- Spacer ring for a customer's gear train, supplied loose with a motor, 5,000 a year.
- Datum: the flat seat it lies on, and its centre.
- On a 95 mm circle: a 7.5 mm peg at 0°, which enters from the side away from the seat, and M6 screws at 120° and 240°.
- Three 8 mm studs stand at 90°, 210° and 330°, between 47.5 and 52 mm from the centre, depending on the customer's version. The ring drops over them.
- The next part bears on it 5 mm above the seat, between 72 and 79 mm diameter. Beyond 82 mm it needs 1 mm more room.
- A 60 mm shaft passes through the middle.
- Room: 115 mm diameter.
- Light clamping load, oil mist.

The next part sets the height in the middle, and needs room further out. The ring is therefore 3.5 mm thick, with a raised land that brings it to 5 mm. The land is 81 mm across at its foot and 79 mm at its top.

The outside is 108 mm, which leaves 2.5 mm of metal beyond the largest hole, and 1 mm between its countersink and the rim's 0.5 mm chamfer. The bore is 64 mm, clear of the shaft, and opens to 72 mm at the top of the land.

The studs may stand up to 52 mm out, so a closed slot would break through the 54 mm rim. Three notches 9 mm wide run in from the rim and end in a half circle on the 95 mm circle. Their mouths are rounded by 1.5 mm. Two 7 mm holes take the M6 screws. The peg's hole is 8 mm, countersunk to 10 mm on the side it enters.

C45 is turned from hollow bar, then drilled and notched. Blackening is enough in oil mist.

CAD program (CadQuery, mm):

```python
"""Notched ring."""

import math
import cadquery as cq

LEAD_IN = 0.5
RING_OD, RING_ID, RING_T, RING_LAND_D, RING_LAND_H = 108, 64, 3.5, 81, 1.5
RING_HOLE_R, RING_HOLE, RING_BIG_HOLE, RING_SINK = 47.5, 7, 8, 10
RING_BEVEL_W, RING_BEVEL_H = 4, 1  # from the land down to the bore
RING_NOTCH_W = 9
RING_NOTCH_R = 1.5
RING_NOTCH_ANGLE = -30


def polar(radius, angle):
    return radius * math.cos(math.radians(angle)), radius * math.sin(math.radians(angle))


def bolt_circle(radius, count, first=0):
    return [polar(radius, first + 360 * k / count) for k in range(count)]


def is_notch_corner(edge):
    """True for the upright edges where a notch meets the rim, not for the rim's seam at y = 0."""
    center = edge.Center()
    return math.hypot(center.x, center.y) > RING_OD / 2 - 0.1 and abs(center.y) > 1


RING_OUTSIDE_LINE = [(RING_LAND_D / 2 - 1, RING_T + RING_LAND_H), (RING_LAND_D / 2, RING_T), (RING_OD / 2 - LEAD_IN, RING_T), (RING_OD / 2, RING_T - LEAD_IN), (RING_OD / 2, 0)]
RING_BORE_LINE = [(RING_ID / 2 + RING_BEVEL_W, RING_T + RING_LAND_H), (RING_ID / 2, RING_T + RING_LAND_H - RING_BEVEL_H), (RING_ID / 2, 0)]
RING_HOLES = bolt_circle(RING_HOLE_R, 3)

notches = (
    cq.Workplane("XY")
    .polarArray(RING_HOLE_R + RING_NOTCH_W / 2, RING_NOTCH_ANGLE, 360, 3)
    .slot2D(2 * RING_NOTCH_W, RING_NOTCH_W)
    .extrude(RING_T + RING_LAND_H)
)

outline = (
    cq.Workplane("XY")
    .circle(RING_OD / 2)
    .extrude(RING_T + RING_LAND_H)
    .cut(notches)
    .edges("|Z")
    .filter(is_notch_corner)
    .fillet(RING_NOTCH_R)
)

ring = (
    cq.Workplane("XZ")
    .polyline([*RING_OUTSIDE_LINE, *RING_BORE_LINE[::-1]])
    .close()
    .revolve(360, (0, 0, 0), (0, 1, 0))
    .intersect(outline)
    .copyWorkplane(cq.Workplane("XY", origin=(0, 0, RING_T)))
    .pushPoints(RING_HOLES[1:])
    .hole(RING_HOLE)
    .pushPoints(RING_HOLES[:1])
    .cskHole(RING_BIG_HOLE, RING_SINK, 90)
)

result = ring
```
